The elbow frame of a therapy machine has a drive socket on each side, and only one is in use. This part closes the idle one and gives its hand screw something to hold.

- Socket: 17 mm square, two corners cut off (3.5 mm along each side), 16.5 mm deep from the hub's face.
- Around its mouth is a recess 3.2 mm deep, in which a ring magnet with a 26 mm hole is glued.
- The hand screw is M10. It comes through a 10.5 mm hole from the other side of the hub, and its tip ends level with the face in one hub, 6 mm short of it in the other.
- Nothing may stand out of the face, which is on the frame's outer side, next to the patient's body.
- It is moved to the other socket by hand when the treated side changes.
- 200 a year.

The cap carries no drive torque, so it does not need to copy the keyed square. Its plug is turned from 6061 bar to 18.5 mm and milled with four flats, 16.8 mm across, and goes in four ways round.

The flats stop the cap from turning with the hand screw. A plain round plug would fit in any position, but until the head is tight, and again once it is loosened, only a fingertip pressed on the flush face would hold it, and if the thread is dirty or stiff the cap would just spin and could not be taken out. With the flats, the socket's sides hold it after a turn of about 1.5 degrees. The plug's corners reach 9.25 mm from the axis, and the socket's cut corners lie at 9.5 mm, so it clears them.

At 16.8 mm across its flats, the plug slips between the sides of the 17 mm socket with 0.1 mm to spare on each side. The cap's head is 25.5 mm across and 3.2 mm thick. It drops through the magnet's 26 mm hole without touching it, and bears on the floor of the recess, where the hand screw pulls it tight. The magnet is never loaded.

Overall the cap is 16 mm long. It therefore ends flush with the hub's face and stops at least 0.5 mm short of the socket's floor, so the head always seats first. The M10 thread runs right through, which gives the screw a long hold in soft aluminium and leaves no blind hole to collect dirt.

CAD program (FreeCAD, mm):

```python
"""Socket cap."""

import FreeCAD as App
import Part
from FreeCAD import Vector

SPIGOT_L = 16
SPIGOT_W = 17
MAGNET = (26, 36, 3)
MAGNET_SEAT = 3.2
PLUG_D, PLUG_FLATS = 18.5, SPIGOT_W - 0.2  # clears the socket's cut corners; the flats keep the cap from turning with the hand screw
X, Y, Z = Vector(1, 0, 0), Vector(0, 1, 0), Vector(0, 0, 1)


def tapped(at, along, d, depth):
    """A tapped hole from the point at, at the full diameter of its thread."""
    return Part.makeCylinder(d / 2, depth, at, along)


def square_end(piece, size, start, end):
    """Mills a round end down to a square."""
    stock = Part.makeBox(60, 60, end - start, Vector(-30, -30, start))
    square = Part.makeBox(size, size, end - start, Vector(-size / 2, -size / 2, start))
    return piece.cut(stock.cut(square))


# the outside as (diameter, z) points, with broken edges
edge = 0.5
flange_d = MAGNET[0] - 0.5
outside = [
    (0, 0),
    (flange_d - 2 * edge, 0),
    (flange_d, edge),
    (flange_d, MAGNET_SEAT - edge),
    (flange_d - 2 * edge, MAGNET_SEAT),
    (PLUG_D, MAGNET_SEAT),
    (PLUG_D, SPIGOT_L - edge),
    (PLUG_D - 2 * edge, SPIGOT_L),
    (0, SPIGOT_L),
    (0, 0),
]
profile = Part.Face(Part.makePolygon([Vector(d / 2, 0, z) for d, z in outside]))

piece = profile.revolve(Vector(0, 0, 0), Z, 360)
piece = piece.cut(tapped(Vector(0, 0, SPIGOT_L), -Z, 10, SPIGOT_L + 3))
piece = square_end(piece, PLUG_FLATS, MAGNET_SEAT, SPIGOT_L)

result = piece.removeSplitter()
Part.show(result)
```
